Design the underside covering of a drone's detachable right outer wing. With y from the aircraft's middle, it runs from y 600 (chord 209 mm, section 31 mm thick) to y 1680 (141 and 19.5 mm), where the leading edge lies 95 mm farther aft, and meets the upper covering on the chord plane. Ribs 2 mm thick stand at y 601, 770, 941, 1263 and 1585, and a foam core with open windows backs parts of the surface between them. An aileron with a round nose of about 7 mm radius turns between the last three ribs, on a line 42 mm ahead of the trailing edge. These ribs back the coverings only as far aft as 9.5 mm ahead of that line; behind it just a narrow tongue holds the hinge's rod. A servo cover of 37 × 57.5 mm lies flush, centred 32 mm ahead of that line at y 1214. Two 2.2 mm screws enter at y 1673, 28 mm apart, the front one 54.6 mm behind the leading edge, to hold the wing tip. Air loads reach 890 Pa. The shop cannot laminate composites; it makes 120 a year.

This is a large, shallow, smooth shape, only some 10 mm deep, and the ribs and the core's lands hold it at short distances. That suits 1 mm polycarbonate sheet, formed in a hollow mould so that the outer face takes the mould's accuracy, then trimmed on a router and painted. It weighs about 0.19 kg. Laminate is ruled out by the shop, and a printed skin over a metre long would need joints.

The edge lies just under the chord plane, which leaves 0.1 mm for adhesive between the two coverings.

The aileron's opening begins 4.3 mm ahead of the hinge line, where the round nose has already dropped inside the skin, so it turns freely. At both ends the opening stops half a millimetre inside the rib's middle, which leaves 3 mm to the aileron's end. The skin bonds to these ribs ahead of the opening, over their full thickness; beside the opening they don't reach it. The servo's opening is 0.6 mm larger all round than its cover. Two 2.4 mm holes pass the tip's screws.

The model, in CadQuery:

```python
"""Right lower skin."""

import math
import cadquery as cq

PANEL_Y, TIP_Y = 600, 1680  # the outer panels part at PANEL_Y
SKIN = 1.0
BOND = 0.1  # adhesive between a shell and what it lies on
SEAM = 0.2  # where two shells butt
OVERRUN = 12  # a body runs this far past the shells that are cut from it
EDGE = 0.7  # half the thickness of a trailing edge
WING = [(0, 262, 735, 42, 5), (70, 296, 720, 41, 5), (110, 335, 706, 39, 5), (160, 376, 691, 36.5, 5.5), (220, 410, 677, 34.5, 6), (300, 432, 667, 33, 6),
        (400, 444, 665, 32, 6), (500, 453, 667, 31.5, 6), (PANEL_Y, 461, 670, 31, 6)]
WING_TIP = (TIP_Y, 556, 697, 19.5, 4)
PANEL_RIBS = (PANEL_Y + 1.1, 770, 941, 1263, 1585)
TIP_SCREWS = ((610, 1673), (638, 1673))
TIP_HOLE = 2.4
AILERON_CHORD = 42
AILERON_HORN_Y = 1195
HINGE_GAP = 4.3  # the skins end this far ahead of a hinge line
LINK = 40
WING_SERVO = (30, 30, 10, 7, 7.1, 3.4)


def along(rows, x):
    """The row at x, on curves that pass through the given rows and never overshoot them."""
    k = max(0, min(sum(r[0] <= x for r in rows) - 1, len(rows) - 2))
    a, b = rows[k], rows[k + 1]
    h, t, out = b[0] - a[0], (x - a[0]) / (b[0] - a[0]), [x]
    for i in range(1, len(a)):
        rate = [(rows[j + 1][i] - rows[j][i]) / (rows[j + 1][0] - rows[j][0]) for j in (max(k - 1, 0), k, min(k + 1, len(rows) - 2))]
        p, q = (2 * u * v / (u + v) if u * v > 0 else 0 for u, v in zip(rate, rate[1:]))
        out.append((1 + 2 * t) * (1 - t) ** 2 * a[i] + t * (1 - t) ** 2 * h * p + t * t * (3 - 2 * t) * b[i] + t * t * (t - 1) * h * q)
    return out


def foil_z(s, thick, camber, side):
    """Height of the upper (side 1) or lower (side -1) face at the part s of the chord."""
    line = camber * (s * (0.8 - s) / 0.16 if s < 0.4 else (0.2 + 0.8 * s - s * s) / 0.36)
    return line + side * (5 * thick * (0.2969 * math.sqrt(s) - 0.126 * s - 0.3516 * s ** 2 + 0.2843 * s ** 3 - 0.1036 * s ** 4) + EDGE * s)


def foil(le, te, thick, camber=0.0, wall=0.0, sweep=0.0, skin=0, count=16):
    """Points (x, z) from the upper trailing edge round the nose to the lower one. With wall and skin: the room under the upper (1)
    or lower (-1) skin alone, which opens to the other side at its tail."""
    chord = te - le
    last = (te - abs(skin) * wall - le) / chord
    points = []
    for k in range(-count, count + 1):
        side, s = (1 if k < 0 else -1), last * (1 - math.cos(0.8 * math.pi * k / count)) / (1 - math.cos(0.8 * math.pi))
        a, b = max(s - 1e-4, 0), s + 1e-4
        normal = cq.Vector(side * (foil_z(a, thick, camber, side) - foil_z(b, thick, camber, side)), side * (b - a) * chord).normalized() if k else cq.Vector(-1, 0)
        depth = wall * math.hypot(1, normal.x * sweep) * (1 - 2 * s ** 3 * (side == -skin))
        points.append((le + s * chord - normal.x * depth, foil_z(s, thick, camber, side) - normal.y * depth))
    return points


def foil_wire(points):
    points = [cq.Vector(*p) for p in points]
    return cq.Wire.assembleEdges([cq.Edge.makeSpline(points, parameters=list(range(len(points)))), cq.Edge.makeLine(points[-1], points[0])])


def wing_row(y):
    if y <= PANEL_Y:
        return along(WING, y)[1:]
    return along([WING[-1], WING_TIP], y)[1:]


def wing_points(y, wall=0.0, skin=0):
    """The wing's section at y."""
    sweep = wing_row(y + 1)[0] - wing_row(y)[0]
    return foil(*wing_row(y), wall, sweep, skin)


def wing_z(x, y, side):
    le, te, thick, camber = wing_row(y)
    return foil_z((x - le) / (te - le), thick, camber, side)


def wing_mid(x, y):
    return (wing_z(x, y, 1) + wing_z(x, y, -1)) / 2


def outer_wing(wall=0.0, skin=0, bays=6):
    ys = [PANEL_Y - OVERRUN + (TIP_Y - PANEL_Y + 2 * OVERRUN) * k / bays for k in range(bays + 1)]
    return cq.Workplane(obj=cq.Solid.makeLoft([foil_wire([(x, y, z) for x, z in wing_points(y, wall, skin)]) for y in ys]))


def block(x0, x1, y0, y1, z0, z1):
    return cq.Workplane("XY").box(x1 - x0, y1 - y0, z1 - z0, centered=False).translate((x0, y0, z0))


def aileron_hinge(y):
    """The point of the right aileron's hinge line at y."""
    ends = []
    for v in (PANEL_RIBS[2], PANEL_RIBS[4]):
        x = wing_row(v)[1] - AILERON_CHORD
        ends.append(cq.Vector(x, v, wing_mid(x, v)))
    return ends[0] + (ends[1] - ends[0]) * ((y - ends[0].y) / (ends[1].y - ends[0].y))


def aileron_frame():
    inboard = (aileron_hinge(0) - aileron_hinge(1000)).normalized()
    down = cq.Vector(1, 0, 0).cross(inboard).normalized()
    return cq.Location(cq.Plane(aileron_hinge(AILERON_HORN_Y), inboard.cross(down), down))


AILERON = aileron_frame()
AILERON_ENDS = [(AILERON_HORN_Y - y) * (aileron_hinge(1) - aileron_hinge(0)).Length for y in PANEL_RIBS[2:]]  # its three ribs, along its hinge


def servo_frame(hinge, servo):
    """A hinge's frame, turned until its xy plane lies along the servo's cover."""
    return hinge * cq.Location(cq.Vector(0, 0, 0), cq.Vector(0, 1, 0), servo[5])


def seen_from_above(place, height=0.0):
    """The level plane under a nearly level frame, on which its outlines are drawn."""
    plane = cq.Plane(place)
    origin = plane.toWorldCoords((0, 0, height))
    return cq.Plane((origin.x, origin.y, 0), (plane.xDir.x, plane.xDir.y, 0), (0, 0, plane.zDir.z))


def window(plane, x0, x1, y0, y1, radius):
    return (
        cq.Workplane(plane)
        .center((x0 + x1) / 2, (y0 + y1) / 2)
        .rect(x1 - x0, y1 - y0)
        .extrude(30, both=True)
        .edges("|Z")
        .fillet(radius)
    )


def cover_opening(servo, margin=0.0):
    front = -LINK - servo[3]  # front and back of the case, end of its lug
    back, end = front + servo[0], -9.5 - servo[1]
    x, y = (front + back) / 2, end / 2 + 1
    width, length = back - front + 7 + 2 * margin, 18 - end + 2 * margin
    plane = seen_from_above(servo_frame(AILERON, servo), servo[4])
    return window(plane, x - width / 2, x + width / 2, y - length / 2, y + length / 2, 3 + margin)


def tip_screws():
    """Where the winglet's screws bear on the lower skin, and the way out of it."""
    return [(cq.Vector(x, y, wing_z(x, y, -1)), cq.Vector(wing_z(x + 0.5, y, -1) - wing_z(x - 0.5, y, -1), wing_z(x, y + 0.5, -1) - wing_z(x, y - 0.5, -1), -1).normalized()) for x, y in TIP_SCREWS]


def lower_panel_skin():
    part = (
        outer_wing()
        .intersect(block(400, 800, PANEL_Y + SEAM / 2, TIP_Y, -40, -BOND / 2))
        .cut(outer_wing(SKIN, -1))
        .cut(window(seen_from_above(AILERON), -HINGE_GAP, 70, AILERON_ENDS[2] + 0.5, AILERON_ENDS[0] - 0.5, 2))
        .cut(cover_opening(WING_SERVO, 0.6))
    )
    for point, out in tip_screws():
        part = part.cut(cq.Workplane(obj=cq.Solid.makeCylinder(TIP_HOLE / 2, 4, point + out, out * -1)))
    return part


result = lower_panel_skin()
```
